A solenoid valve on a refrigeration compressor needs a small supply of pilot oil from a nearby manifold. Design the line between them; each unit has one, so 60 a year.

Coordinates in mm from the manifold port's mouth: x to the right, y to the rear, z up.

- Manifold: a steel block with a 7 bore port that faces left. The line is welded on.
- Valve: a union with a weld nipple for 10 outside, 7 bore. The nipple's end is at (-263, -41, 0) and faces the rear.
- Another 10 line leaves the same block 22 higher and runs parallel.
- Oil at up to 25 bar, with ammonia dissolved in it.
- The union must be able to come apart, so that the valve can be changed.

Both ends lie at one height and face at right angles, so a single bend joins them, and the tube stays level, 12 mm clear of the line above. An elbow fitting would add two joints that could leak ammonia.

I use steel tube, 10 mm outside with a 1.5 mm wall. That gives the same 7 mm bore as the port and the nipple, so there is no step at either weld. Copper would bend more easily, but ammonia attacks it. At 25 bar the wall carries only 2.5 × 8.5 / 3 = 7 MPa; it is there for welding and handling.

The bend has a 20 mm radius, twice the tube's diameter. It leaves 243 mm straight toward the manifold and 21 mm toward the valve, enough to hold the tube square to the nipple while it is welded. The cut length is 243 + 31 + 21 = 295 mm.

CAD program (CadQuery, mm):

```python
"""Load pilot tube."""

import cadquery as cq

CENTRES = 125
MALE = (-CENTRES / 2, 30)
BALANCE_PORT = (-17.5, 22)
AXIS_Y = MALE[0]
TRAP_BOSSES = dict(oil=(-750, -90))
UNION = {10: (19, 24)}  # ISO 8434-1, by tube: the nut's flats, and the length to the end of the weld nipple
MANIFOLD, MANIFOLD_W = (-462, AXIS_Y + BALANCE_PORT[0]), 50  # the middle of its top
SOLENOID, SOLENOID_W, RETURN_X = (-612, -165), 40, TRAP_BOSSES["oil"][0]
SOLENOID_BACK = SOLENOID[1] + SOLENOID_W / 2 + UNION[10][1]

d, wall, r = 10, 1.5, 20
x = RETURN_X - (MANIFOLD[0] - MANIFOLD_W / 2)
y = SOLENOID_BACK - MANIFOLD[1]

path = (
    cq.Workplane("XY")
    .moveTo(0, 0)
    .lineTo(x + r, 0)
    .tangentArcPoint((x, -r), relative=False)
    .lineTo(x, y)
)

result = cq.Workplane("YZ").circle(d / 2).circle(d / 2 - wall).sweep(path)
```
